- Job: body of an RJ45 panel jack. It guides the plug and carries all other pieces.
- Datum: y back from the front face, z from the nose's middle.
- Plug: port 11.9 x 6.8, floor near z = -4.4; latch slots 6.3 and 4.06 wide; catches at y = 2.4; plug nose at y = 8.3.
- Panel: front hole 14.7 x 16.8; 1.6 wall at y = 8, its hole from z = -8 to 11.2.
- Insert from the rear: board 14.8 x 14, front at y = 12.3; behind it an IDC block 14.9 x 14, whose side lugs 5 high reach x = ±7.95 and end at y = 15.3. Its contacts and their carrier need 9 of width up to z = 6.8, from y = 2.7; the carrier's wings need 11.7 at z = 3.7 to 4.9.
- Two covers turn on 1.6 bars at y = 13.8, z = ±8.9. Closed, their arms run back outside x = ±7.2, from z = ±8.1 at the bars to ±7 at the skirt, whose front stands at y = 18.7.
- Spring latch on top: foot 11.9 wide, y = 15 to 18; its loop is 2.6 wide inside.
- Loads: plug pull 50 N; insert 120 N forward; each bar 80 N rearward.
- Width at most 18. Indoors, V-0.
- 1,000,000 a year.

Plug, insert and latch all enter along the plug's axis, so I mould the body in ABS V0 along that axis. The port and the rear pocket get at least 0.5° of draft, and slides form the outside.

The port starts at 12.05 x 7 and narrows to 11.90 x 6.85 at two pads, y = 8.5, which stop the plug 0.2 past its latched place. The room behind the catches opens to the rear, so the core can leave.

Side ledges 1.45 wide stop the board and take the 120 N. The insert's lugs snap into side windows. A slit frees a strap 12.4 long and about 1.05 thick behind each window, so that it can bow the 0.37 mm needed.

Each deck has a groove of radius 0.9 for a cover's bar. Two hooks stand behind the bar's ends to take the 80 N, and a lip 4 wide keeps the bar from slipping out forward.

Below, a fixed lug 1.5 high hooks in front of the panel wall. Shoulders 1.8 behind it leave 0.2 of play.

CAD program (FreeCAD, mm):

```python
"""Housing."""

import FreeCAD as App
import Part
from FreeCAD import Vector
from math import cos, radians, sin, sqrt, tan

DRAFT, PLAY, WALL, EDGE_R, BREAK, LAND = 0.5, 0.1, 1.2, 0.5, 0.2, 0.5
NOSE_W, NOSE_H = 14.5, 16
PANEL_Y = 8
PANEL_T = 1.6
CLIP_Y, SHOULDER_Y = PANEL_Y - PLAY, PANEL_Y + PANEL_T + PLAY
LUG_W, LUG_L, LUG_H = 9.4, 2.6, 1.5  # fixed lug under the nose
PORT_W, PORT_H, PORT_FLOOR, PORT_END = 12.05, 7, -4.45, 9.2
SLOT_W, SLOT_FLOOR, NOTCH_W, NOTCH_FLOOR, CATCH_Y = 6.3, -6, 4.06, -7.5, 2.4
STOP_Y = 8.5  # pads beside the contacts stop the plug 0.2 past its latched place
SLOT_DEEP, RISE_Y = -6.8, 1.7  # the notch's floor rises to this so that the wall under it fills
SHOULDER_W, BODY_W, BODY_END, HEEL_H = 16.9, 17.4, 18.6, 0.8
CORING, CORING_X, CORING_Z = 1.5, 4.8, -6
CORING_DEPTH, CORING_DRAFT = 4, 3
WINDOW_H, WINDOW_END = 5.2, 15.5
STRAP_L, STRAP_T = 12.4, 1.05  # a slit frees the wall behind each window, so that it bows over the lug
DECK_W, DECK_Y, DECK_Z = 14.2, 11.9, 8.6
HINGE_Y, HINGE_Z, BAR_R = 13.8, 8.9, 0.8
GROOVE_R = BAR_R + PLAY
HOOK_X, HOOK_Y, HOOK_END, HOOK_UNDER = 5.45, 13.5, 16.7, HINGE_Z + GROOVE_R
HOOK_Z = 10.7
LIP_W, RAMP_Y, RAMP_END = 4, 12.35, 13.2  # the bar bows 0.28 over the lip in the middle of the groove and stays behind it
TAB_W, TAB_Y, TAB_END, TAB_Z = 2.4, 14.7, 17.2, 10.1
POCKET_W, POCKET_H, POCKET_R = 15, 14.2, 2.8  # room for board and IDC block
ROOM_W, ROOM_H, LEDGE_Z, BAY_W, BAY_FLOOR, BAY_TOP = 12.1, 13.8, 3.6, 9.3, -1, 6.9  # room for the contacts
TIP_W = 9.4
NOTCH_GAP = 5.4
FOOT_W, FOOT_END, FOOT_Z, RAIL_Z = 11.9, 18, 10, 9.25  # foot with rails under the hooks
COVER_Y = 18.9
GUSSET_Z, GUSSET_R = 7, 0.8  # the arms deepen to this at the skirt
BOARD_Y = 12.3


def rounded(y, width, height, top, bottom, x=0, z=0):
    """A rectangle across the jack at y, with the radii of its top and bottom corners."""
    corners = []
    for turn, side, up, radius in (
        (0, 1, 1, top),
        (90, -1, 1, top),
        (180, -1, -1, bottom),
        (270, 1, -1, bottom),
    ):
        centre = Vector(x + side * (width / 2 - radius), y, z + up * (height / 2 - radius))
        angles = [radians(turn + step) for step in (0, 45, 90)]
        points = [centre + Vector(radius * cos(a), 0, radius * sin(a)) for a in angles]
        corners.append((radius, points))
    edges = []
    for (radius, points), (_, following) in zip(corners, corners[1:] + corners[:1]):
        if radius > 0:
            edges.append(Part.Arc(*points).toShape())
        edges.append(Part.LineSegment(points[2], following[0]).toShape())
    return Part.Wire(edges)


def tapered(y0, y1, width, height, top=0, bottom=0, x=0, z=0, draft=DRAFT):
    """A block that narrows by the draft from y0 to y1."""
    inset = abs(y1 - y0) * tan(radians(draft))
    end = rounded(
        y1, width - 2 * inset, height - 2 * inset, max(top - inset, 0), max(bottom - inset, 0), x, z
    )
    return Part.makeLoft([rounded(y0, width, height, top, bottom, x, z), end], True, True)


def span(x0, x1, z0, z1, y0, y1):
    """A block by its limits."""
    return Part.makeBox(x1 - x0, y1 - y0, z1 - z0, Vector(x0, y0, z0))


def band(width, z0, z1, y0, y1):
    """A block centred on the jack's middle plane."""
    return span(-width / 2, width / 2, z0, z1, y0, y1)


def mirrored(shape, normal):
    """A shape with its mirror image."""
    return shape.fuse(shape.mirror(Vector(0, 0, 0), normal))


def pair(x0, x1, z0, z1, y0, y1):
    """A block and its mirror image."""
    return mirrored(span(x0, x1, z0, z1, y0, y1), Vector(1, 0, 0))


def prism(points, x0, x1):
    """A profile in (y, z), extruded from x0 to x1."""
    outline = Part.makePolygon([Vector(x0, y, z) for y, z in points + points[:1]])
    return Part.Face(outline).extrude(Vector(x1 - x0, 0, 0))


def all_round(shape):
    """A shape with its mirror images below and at the other side."""
    return mirrored(mirrored(shape, Vector(0, 0, 1)), Vector(1, 0, 0))


def fillet_at(shape, radius, *middles):
    """A shape with fillets on the edges nearest to these midpoints."""
    edges = [
        min(shape.Edges, key=lambda edge: edge.CenterOfMass.distanceToPoint(middle))
        for middle in middles
    ]
    return shape.makeFillet(radius, edges)


def plug_room():
    """The room that the RJ45 plug and its latch enter from the front."""
    notch = [(0, NOTCH_FLOOR), (RISE_Y, SLOT_DEEP), (CATCH_Y, SLOT_DEEP), (CATCH_Y, 0), (0, 0)]
    return (
        tapered(0, PORT_END, PORT_W, PORT_H, z=PORT_FLOOR + PORT_H / 2)
        .cut(band(PORT_W, BAY_FLOOR, PORT_FLOOR + PORT_H, STOP_Y, PORT_END))
        .fuse(band(SLOT_W, SLOT_FLOOR, 0, 0, CATCH_Y))
        .fuse(prism(notch, -NOTCH_W / 2, NOTCH_W / 2))
    )


def pocket():
    """The room for board and IDC block, which widens to the rear and leaves the straps at its sides."""
    length = BODY_END - BOARD_Y
    front = rounded(BOARD_Y, POCKET_W, POCKET_H, POCKET_R, POCKET_R)
    rear = rounded(
        BODY_END,
        BODY_W - 2 * STRAP_T,
        POCKET_H + 2 * length * tan(radians(DRAFT)),
        POCKET_R,
        POCKET_R,
    )
    return Part.makeLoft([front, rear], True, True)


under, behind_port = -NOSE_H / 2, PORT_END + WALL

# Nose, and the wider body whose shoulders stop at the panel
housing = Part.Face(rounded(0, NOSE_W, NOSE_H, EDGE_R, EDGE_R)).extrude(Vector(0, SHOULDER_Y, 0))
housing = housing.makeFillet(BREAK, [edge for edge in housing.Edges if edge.BoundBox.YMax < 0.01])
body = Part.makeLoft(
    [
        rounded(SHOULDER_Y, SHOULDER_W, NOSE_H, BREAK, BREAK),
        rounded(BODY_END, BODY_W, NOSE_H, BREAK, BREAK),
    ],
    True,
    True,
)
housing = housing.fuse(body)

# The body's corners fall away under the covers' arms
relief = prism(
    [
        (HINGE_Y, NOSE_H / 2),
        (BODY_END, GUSSET_Z - PLAY),
        (BODY_END, 0),
        (COVER_Y, 0),
        (COVER_Y, NOSE_H / 2),
    ],
    DECK_W / 2,
    BODY_W / 2,
)
relief = fillet_at(relief, GUSSET_R, Vector((DECK_W + BODY_W) / 4, BODY_END, GUSSET_Z - PLAY))
housing = housing.cut(all_round(relief))

# Heel and fixed lug straddle the panel's lower edge; the heel's back slopes away from the open cover
heel = fillet_at(
    band(SHOULDER_W, under - HEEL_H, 0, SHOULDER_Y, SHOULDER_Y + WALL),
    HEEL_H,
    Vector(-SHOULDER_W / 2, SHOULDER_Y + WALL / 2, under - HEEL_H),
    Vector(SHOULDER_W / 2, SHOULDER_Y + WALL / 2, under - HEEL_H),
)
slope = prism(
    [
        (SHOULDER_Y + BREAK, under - HEEL_H),
        (SHOULDER_Y + WALL, under - HEEL_H),
        (SHOULDER_Y + WALL, under - BREAK),
    ],
    -SHOULDER_W / 2,
    SHOULDER_W / 2,
)
lug = prism(
    [(CLIP_Y - LUG_L, under), (CLIP_Y - LAND, under - LUG_H), (CLIP_Y, under - LUG_H), (CLIP_Y, under)],
    -LUG_W / 2,
    LUG_W / 2,
)
housing = housing.fuse(heel).cut(slope).fuse(lug)

# Decks above and below, each with a groove for a cover's bar and two hooks
decks = fillet_at(
    band(DECK_W, -DECK_Z, DECK_Z, DECK_Y, BODY_END),
    BREAK + PLAY,
    Vector(0, DECK_Y, -DECK_Z),
    Vector(0, DECK_Y, DECK_Z),
)
hooks = prism(
    [(HOOK_Y, 0), (FOOT_END, 0), (FOOT_END, FOOT_Z + PLAY), (HOOK_END, HOOK_Z), (HOOK_Y, HOOK_Z)],
    HOOK_X,
    DECK_W / 2,
)
hooks = fillet_at(hooks, EDGE_R - PLAY, Vector((HOOK_X + DECK_W / 2) / 2, HOOK_Y, HOOK_Z))
groove_start = Vector(-DECK_W / 2, HOOK_Y, HOOK_UNDER)
arc_start = Vector(-DECK_W / 2, HINGE_Y, HOOK_UNDER)
arc_middle = Vector(-DECK_W / 2, HINGE_Y, HINGE_Z - GROOVE_R)
arc_end = Vector(-DECK_W / 2, HOOK_Y, HINGE_Z + sqrt(GROOVE_R**2 - (HINGE_Y - HOOK_Y) ** 2))
groove = Part.Face(
    Part.Wire(
        [
            Part.LineSegment(groove_start, arc_start).toShape(),
            Part.Arc(arc_start, arc_middle, arc_end).toShape(),
            Part.LineSegment(arc_end, groove_start).toShape(),
        ]
    )
).extrude(Vector(DECK_W, 0, 0))
groove = mirrored(groove, Vector(0, 0, 1))
ramp = prism(
    [
        (RAMP_Y, DECK_Z),
        (RAMP_END, HINGE_Z - GROOVE_R),
        (HINGE_Y, HINGE_Z - GROOVE_R),
        (HINGE_Y, DECK_Z),
    ],
    LIP_W / 2,
    DECK_W / 2,
)
housing = housing.fuse(decks).fuse(all_round(hooks)).cut(groove).cut(all_round(ramp))

# Seat of the latch: rail grooves, ramped tab and two stops
tab = prism(
    [(TAB_Y, DECK_Z), (TAB_END, DECK_Z), (TAB_END, TAB_Z), (TAB_END - LAND, TAB_Z)],
    -TAB_W / 2,
    TAB_W / 2,
)
tab = fillet_at(
    tab,
    BREAK + PLAY,
    Vector(-TAB_W / 2, TAB_END, (DECK_Z + TAB_Z) / 2),
    Vector(TAB_W / 2, TAB_END, (DECK_Z + TAB_Z) / 2),
)
housing = (
    housing.cut(band(FOOT_W + 2 * PLAY, DECK_Z, RAIL_Z + PLAY, HINGE_Y, FOOT_END))
    .fuse(tab)
    .fuse(pair(NOTCH_GAP / 2, TIP_W / 2, DECK_Z, DECK_Z + LAND, FOOT_END, BODY_END))
)

# Side windows for the IDC block's lugs
slit_y, slit_z = WINDOW_END - WALL / 2, (STRAP_L - WALL) / 2
slit_points = [
    Vector(-BODY_W / 2, slit_y + WALL / 2, -slit_z),
    Vector(-BODY_W / 2, slit_y + WALL / 2, slit_z),
    Vector(-BODY_W / 2, slit_y, STRAP_L / 2),
    Vector(-BODY_W / 2, slit_y - WALL / 2, slit_z),
    Vector(-BODY_W / 2, slit_y - WALL / 2, -slit_z),
    Vector(-BODY_W / 2, slit_y, -STRAP_L / 2),
]
slits = Part.Face(
    Part.Wire(
        [
            Part.LineSegment(slit_points[0], slit_points[1]).toShape(),
            Part.Arc(slit_points[1], slit_points[2], slit_points[3]).toShape(),
            Part.LineSegment(slit_points[3], slit_points[4]).toShape(),
            Part.Arc(slit_points[4], slit_points[5], slit_points[0]).toShape(),
        ]
    )
).extrude(Vector(BODY_W, 0, 0))
housing = housing.cut(
    pair(NOSE_W / 2, BODY_W / 2, -WINDOW_H / 2, WINDOW_H / 2, SHOULDER_Y, WINDOW_END)
).cut(slits)

# From the front: the port and two corings
housing = housing.cut(plug_room())
for x in (-CORING_X, CORING_X):
    housing = housing.cut(
        tapered(0, CORING_DEPTH, CORING, CORING, EDGE_R, EDGE_R, x, CORING_Z, CORING_DRAFT)
    )

# From the rear: board pocket, room behind the port, contact bay, and room behind the catches
room = Part.Face(rounded(BOARD_Y, ROOM_W, ROOM_H, EDGE_R, EDGE_R)).extrude(
    Vector(0, behind_port - BOARD_Y, 0)
)
bay_top = tapered(
    behind_port, CATCH_Y, ROOM_W, BAY_TOP - LEDGE_Z, top=EDGE_R, z=(LEDGE_Z + BAY_TOP) / 2
)
bay = tapered(behind_port, CATCH_Y, BAY_W, BAY_TOP - BAY_FLOOR, z=(BAY_FLOOR + BAY_TOP) / 2)
widening = 2 * (BOARD_Y - CATCH_Y) * tan(radians(DRAFT))
behind_catches = tapered(
    BOARD_Y, CATCH_Y, SLOT_W + widening, -SLOT_DEEP + widening, z=SLOT_DEEP / 2
)
housing = housing.cut(pocket()).cut(room).cut(bay_top).cut(bay).cut(behind_catches)

result = housing.removeSplitter()
Part.show(result)
```
